- The large wheel of a belt reduction: it must turn once for three turns of a 20-tooth motor pulley.
- Datum: the shaft's 30 mm collar, which the wheel is drawn against; lengths run outward.
- Shaft: 20 diameter, 54.5 long, with a 6 x 6 x 50 key standing 2.5 proud and an M6 thread in its end. The end washer is 27 x 4.
- Belt: AT5, 40 wide, centred at 39.5, each run set to 310 N. Two flanges on the motor pulley, 43 apart, guide it, so the wheel needs none.
- A fixed plate with a 42 mm bore surrounds the shaft up to 7.
- A cover limits the room to 67 lengthwise and 53 in radius.
- Peak torque 28.6 N·m, reversing, up to 1,000 rpm. The wheel overhangs its bearing, so mass counts.
- Dry box.
- 300 wheels a year.

Three times 20 is 60 teeth, which makes 94.3 mm over the tips and fits the cover with the belt on. The wheel is cut from 6061-T6 toothed bar, bored, turned, broached and anodised.

The toothed part is 43 mm wide, 3 mm more than the belt. A hub 40 mm in diameter and 18 mm long reaches through the fixed plate to the collar. It also puts the two M6 set screws at 12.5 mm, in the gap between plate and teeth, where a key can reach them. One presses on the shaft's key and the other stands at right angles to it.

At peak the key carries 2,860 N on 44 x 2.5 mm, or 26 MPa. A recess 30 mm wide and 6 mm deep sinks the end washer. Six 18 mm holes take out about 0.18 kg and leave 6.9 mm under the teeth.

The part in CadQuery (millimetres):

```python
"""Reduction pulley."""

from math import cos, pi, radians, sin, tan
import cadquery as cq

LEAD_IN = 0.5
KEY = 6
KEY_IN_HUB = 2.8
BELT_PITCH = 5
CORD = 0.61
GROOVE_FLOOR, GROOVE_DEPTH, GROOVE_FLANK = 2.7, 1.25, 25
WHEEL_TEETH = 60
SHORT_BELT_W = 40
SHORT_PULLEY_W = SHORT_BELT_W + 3
WHEEL_BORE = 20
WHEEL_HOLE_D, WHEEL_HUB, WHEEL_HUB_L, WHEEL_RECESS = 18, 40, 18, (30, 6)
WHEEL_L, WHEEL_SET_Z = WHEEL_HUB_L + SHORT_PULLEY_W, 12.5  # one set screw on the key, one at right angles
WHEEL_HOLES = [(30 * cos(radians(a)), 30 * sin(radians(a))) for a in range(30, 360, 60)]


def mirrored(half):
    """A closed outline from its right half."""
    return half + [(-u, v) for u, v in reversed(half)]


def pulley_tips(teeth):
    return teeth * BELT_PITCH / pi - 2 * CORD


def toothed(teeth, z, width):
    """AT5 pulley bar from z up, with a tooth on +x."""
    floor, tall = pulley_tips(teeth) / 2 - GROOVE_DEPTH, GROOVE_DEPTH + 0.2
    half = [(GROOVE_FLOOR / 2, 0), (GROOVE_FLOOR / 2 + tall * tan(radians(GROOVE_FLANK)), tall)]
    groove = (
        cq.Workplane("XY", origin=(0, 0, z))
        .polyline([(v, u) for u, v in mirrored(half)])
        .close()
        .extrude(width)
        .val()
    )
    grooves = (
        cq.Workplane("XY")
        .polarArray(floor, 180 / teeth, 360, teeth)
        .eachpoint(lambda loc: groove.moved(loc))
    )
    bar = cq.Workplane("XY", origin=(0, 0, z)).circle(pulley_tips(teeth) / 2).extrude(width)
    return bar.cut(grooves)


def keyed_bore(d, width, recess):
    """A reamed bore with its keyway on +x, from z = 0 up, and a recess at the top."""
    r, (recess_d, recess_depth) = d / 2, recess
    bore = (
        cq.Workplane("XZ")
        .polyline([
            (0, 0),
            (r + LEAD_IN, 0),
            (r, LEAD_IN),
            (r, width - recess_depth),
            (recess_d / 2, width - recess_depth),
            (recess_d / 2, width - LEAD_IN),
            (recess_d / 2 + LEAD_IN, width),
            (0, width),
        ])
        .close()
        .revolve(360, (0, 0), (0, 1))
    )
    keyway = cq.Workplane("XY").box(r + KEY_IN_HUB, KEY, width, centered=(False, True, False))
    return bore, keyway


bore, keyway = keyed_bore(WHEEL_BORE, WHEEL_L, WHEEL_RECESS)  # recess for the washer and its screw
set_on_key = cq.Workplane("YZ", origin=(0, 0, WHEEL_SET_Z)).circle(6 / 2).extrude(WHEEL_HUB)
set_across = cq.Workplane("XZ", origin=(0, 0, WHEEL_SET_Z)).circle(6 / 2).extrude(-WHEEL_HUB)
wheel_holes = cq.Workplane("XY").pushPoints(WHEEL_HOLES).circle(WHEEL_HOLE_D / 2).extrude(WHEEL_L)

pulley = (
    cq.Workplane("XY")
    .circle(WHEEL_HUB / 2)
    .extrude(WHEEL_HUB_L)
    .union(toothed(WHEEL_TEETH, WHEEL_HUB_L, SHORT_PULLEY_W))
    .cut(bore)
    .cut(keyway)
    .cut(set_on_key)
    .cut(set_across)
    .cut(wheel_holes)
)

result = pulley
```
